- Passes drive from a wheel's gear to a brush's gear in an underwater crawler, so that both turn the same way.
- Datum: the axis of a fixed stainless pin, 7.8 mm across, and the face of the boss that it stands in.
- Wheel gear: acetal, 36 teeth, module 1.5, 20 degrees, profile shift −0.3, centre 36 mm away.
- Brush gear: acetal, 12 teeth, same module, shift +0.3, centre 18.9 mm away, teeth from 0.3 to 14.3 mm, which narrow away from the boss with 0.6 degrees of draft.
- The pin's head is 12 mm across, 14.6 mm from the boss.
- The brush turns at 75 rpm with 0.2 N m; a jam brings up to 2 N m.
- Pool water and fine grit, no grease.
- 40,000 are made each year.

A 12-tooth gear without profile shift would be undercut; +0.3 avoids that and suits the 36 mm centres with the wheel's −0.3. The count of 12 follows from those centres, and doesn't change the brush's speed.

A jam sets the strength: 2 N m / 9 mm = 222 N on a tooth. Over 14 mm of width, with a form factor near 0.3, that is 222 / (14 x 1.5 x 0.3) = 35 MPa if the whole width bears. Against the brush gear it doesn't: the teeth of both narrow toward the pin's head, by 0.15 mm on each flank, so they meet first at the boss end. With a third of the width bearing, it is 106 MPa. Glass-filled PBT, with a strength of about 130 MPa, bears this with little to spare, and runs against acetal on both sides rather than against its own kind.

The bore is plain, as the gear only passes torque on. It is 8.0 mm at the outer end and widens by 0.3 mm inward for draft, so the pin has at least 0.2 mm of play for water. The 14 mm width leaves 0.6 mm along the pin. Teeth draw from the cavity and the bore from a core pin, in a plain two-part mould.

The model, in CadQuery:

```python
"""Idler. The pin's axis is z; z = 0 is the gear's inner face, 0.3 mm from the boss when the play is shared evenly, and z points to the pin's head."""

import math
import cadquery as cq

FINE_DRAFT = 0.6  # degrees: on ribs, bores and teeth
MODULE = 1.5
PINION_TEETH = 12
SHIFT = 0.3
BACKLASH = 0.25
GEAR_WIDE = 14
SHAFT_D = 8


def lean(height, degrees=FINE_DRAFT):
    return abs(height) * math.tan(math.radians(degrees))


def polar(radius, degrees):
    return radius * math.cos(math.radians(degrees)), radius * math.sin(math.radians(degrees))


def gear_outline(workplane, teeth, shift, thinned=0):
    """Involute teeth of 20 degrees, one of them on +x."""
    pitch, pressure = MODULE * teeth / 2, math.radians(20)
    base, root, tip = pitch * math.cos(pressure), pitch - MODULE * (1.25 - shift) - thinned, pitch + MODULE * (1 + shift) - thinned
    thick = MODULE * (math.pi / 2 + 2 * shift * math.tan(pressure)) - BACKLASH / 2 - 2 * thinned / math.cos(pressure)
    involute = lambda angle: math.tan(angle) - angle
    half = lambda r: math.degrees(thick / 2 / pitch + involute(pressure) - involute(math.acos(min(base / r, 1))))
    start = max(base, root + 0.3)
    flank = [(root, half(start) + math.degrees(0.15 / root)), *[(r, half(r)) for r in (start, (start + tip) / 2, tip)]]
    outline = workplane
    for k in range(teeth):
        up, down = ([polar(r, 360 * k / teeth + way * a) for r, a in flank] for way in (-1, 1))
        outline = outline.lineTo(*up[0]) if k else outline.moveTo(*up[0])
        outline = (
            outline.lineTo(*up[1])
            .threePointArc(up[2], up[3])
            .lineTo(*down[3])
            .threePointArc(down[2], down[1])
            .lineTo(*down[0])
        )
    return outline.close()


def gear(teeth, shift, height):
    """Full size at z = 0, with draft toward the top."""
    bottom = gear_outline(cq.Workplane("XY"), teeth, shift)
    top = gear_outline(bottom.workplane(offset=height), teeth, shift, lean(height))
    return top.loft(ruled=True)


bore = cq.Solid.makeCone(SHAFT_D / 2 + lean(GEAR_WIDE), SHAFT_D / 2, GEAR_WIDE)

result = gear(PINION_TEETH, SHIFT, GEAR_WIDE).cut(cq.Workplane(obj=bore))
```
